Design the roof of a toy forklift's cab, which ties the tops of the two cab walls together and must bear a child's hand leaning on its middle with 50 N. The walls are 3 mm thick, with their middles 24 mm either side of the centreline; from the level top edge of each rises a tongue 19 mm long and 6 mm high, centred on the cab's cross axis, with notches for a 1.3 mm wide rubber band that begin 3 mm above the edge. It is put on by hand without glue, comes off again for rebuilding, stays indoors, and is needed 2,000 times a year.

The notches begin 3 mm above the walls, so a 3 mm sheet lets the band sit right on top and clamp it. Laser-cut MDF of that thickness does the job without tooling.

Strength is settled at mid-span. The walls are 48 mm apart and the roof is 43 mm long, so 50 N in the middle gives 50 × 48/4 / (43 × 3²/6) = 9.3 MPa, well below the 23 MPa or so that thin MDF stands in bending.

Two slots of 19.25 × 3.25 mm take the tongues and fix the distance between the walls. The roof is 62 mm wide, which leaves 5.4 mm of board outside each slot for a wall that is pushed outwards to bear on. The corners are rounded to 5 mm, because this is where hands land.

The model, in build123d:

```python
"""Roof."""

from build123d import *

SIDES = (-1, 1)
T = 3
PLAY = 0.25  # of a tab in its slot
TAB, LONG_TAB = 10, 19
CAB_Y = 24
ROOF_L = 43
ROOF_W = 62
ROOF_R = 5


def cut_slots(centres, angle, length=TAB):
    """Slots for tabs; angle 0 lies along u."""
    with Locations(*centres):
        Rectangle(length + PLAY, T + PLAY, rotation=angle, mode=Mode.SUBTRACT)


with BuildPart() as roof:
    with BuildSketch():
        RectangleRounded(ROOF_L, ROOF_W, ROOF_R)
        cut_slots([(0, side * CAB_Y) for side in SIDES], 0, LONG_TAB)
    extrude(amount=T)

result = roof.part
```
